Pressing this part down lets air into a suction cup, so that a window cleaning robot comes off the glass. It slides on a fixed hollow brass core. Heights are from the underside of the bar that holds the core.

- Core: 5.8 mm across, top at 20.5. Two greased O-rings, 6.35 mm outside with 1 mm cord, sit at 14.6 and 18.9. The vent hole, 2 mm, lies between them at 16.75.
- At rest both rings must seal. Pressed 4 mm, the upper one must be open and the lower still shut.
- Spring: 8.2 mm outside, stands on the bar at 3, and is 10 mm long at rest; 7 to 12 N.
- Bar: 3 mm thick, with two opposite slots, 3.3 mm wide, from radius 4.5 to 6.65. Use them against turning and lifting.
- A lever presses on top, at height 25.
- The part passes a 15 mm hole.
- Yearly need: 100,000.

Two rings and one bore make the valve. A land of 6 mm bore squeezes the O-rings by about a sixth. It runs from 13.3 to 19.6, so at rest it covers both. After 4 mm its top edge is at 15.6, below the upper ring and the vent, and air falls in through the open top; the lower ring, whose top is at 15.1, stays covered.

On every return the upper ring, 6.35 mm outside, goes back into the 6 mm bore. A short flare at 58° to the axis would force it in over a sharp edge, which can cut it and make the valve leak. So the land's mouth has a lead-in of about 17°, from 6 mm at 19.6 to 6.8 mm at 20.9, and the edge between them is rounded to a radius of 1 mm. The core lets the button sit 0.1 mm off centre; the ring then needs 6.55 mm, and still meets the slope.

I mould it in acetal, which slides well on the greased rings. One core pin forms the whole land and its lead-in, so no parting line crosses the seals. The pin comes from above; its seam is at the land's lower end, which the rings pass only at assembly.

The body is 12 mm across. Its skirt houses the spring, which bears on the land's lower end. Two legs pass the bar's slots and hook 0.1 mm below it, so the spring can't push the land off the rings. Each leg is about 1.15 mm thick and 8.6 mm long; bending 0.5 mm to snap in strains it about 1.2 %, fine for one assembly.

The model, in CadQuery:

```python
"""Valve button. Pushed down, its land leaves the upper O-ring, and air falls in through the open top. Its legs hook under the bar, so the land never leaves the lower one.

Heights here are from the glass, 52.5 below the bar's underside.
"""

import cadquery as cq

DEEP_DRAFT = 0.6
LEVER_Z = 77.5
BAR_Z = 52.5
BAR_T = 3
VALVE_BUTTON_D, SKIRT_Z, LAND_ZS, LAND_D = 12, 61, (65.5, 72.1), 6
LEG_W, LEG_RS, LEG_TOP, HOOK_Z, HOOK, HOOK_L = 3, (5.3, 6.5), 64, BAR_Z - 0.1, 0.65, 2.2
VALVE_SPRING = (0.7, 8.2, 4, 15.5, LAND_ZS[0] - BAR_Z - BAR_T)


r, land, pocket, vent = VALVE_BUTTON_D / 2, LAND_D / 2, VALVE_SPRING[1] / 2 + 0.2, LAND_D / 2 + 0.8
(inside, outside), tip = LEG_RS, HOOK_Z - HOOK_L

leg = (
    cq.Workplane("YZ")
    .polyline([
        (inside - 0.1, LEG_TOP), (outside - 0.15, LEG_TOP), (outside, HOOK_Z), (outside + HOOK, HOOK_Z),
        (outside + HOOK - 0.02, HOOK_Z - 0.4), (outside - 0.4, tip), (inside + 0.05, tip),
    ])
    .close()
    .extrude(LEG_W, both=True)
    .intersect(
        cq.Workplane("XY", origin=(0, 0, LEG_TOP))
        .rect(LEG_W + 0.2, 2 * VALVE_BUTTON_D)
        .extrude(tip - LEG_TOP, taper=DEEP_DRAFT)
    )
)

button = (
    cq.Workplane("XZ")
    .polyline([
        (pocket + 0.1, SKIRT_Z), (r, SKIRT_Z), (r - 0.15, LAND_ZS[1] - 0.4), (r - 0.7, LAND_ZS[1] - 0.4),
        (r - 0.8, LEVER_Z), (vent + 0.1, LEVER_Z), (vent, LAND_ZS[1] + 1.6),
        (land + 0.4, LAND_ZS[1] + 1.3), (land, LAND_ZS[1]), (land, LAND_ZS[0] + 0.3),
        (land + 0.3, LAND_ZS[0]), (pocket, LAND_ZS[0]),
    ])
    .close()
    .revolve(360, (0, 0, 0), (0, 1, 0))
    .faces("%CYLINDER").edges(">Z").fillet(1)  # the upper O-ring comes back in over this edge
    .union(leg)
    .union(leg.rotate((0, 0, 0), (0, 0, 1), 180))
)

result = button
```
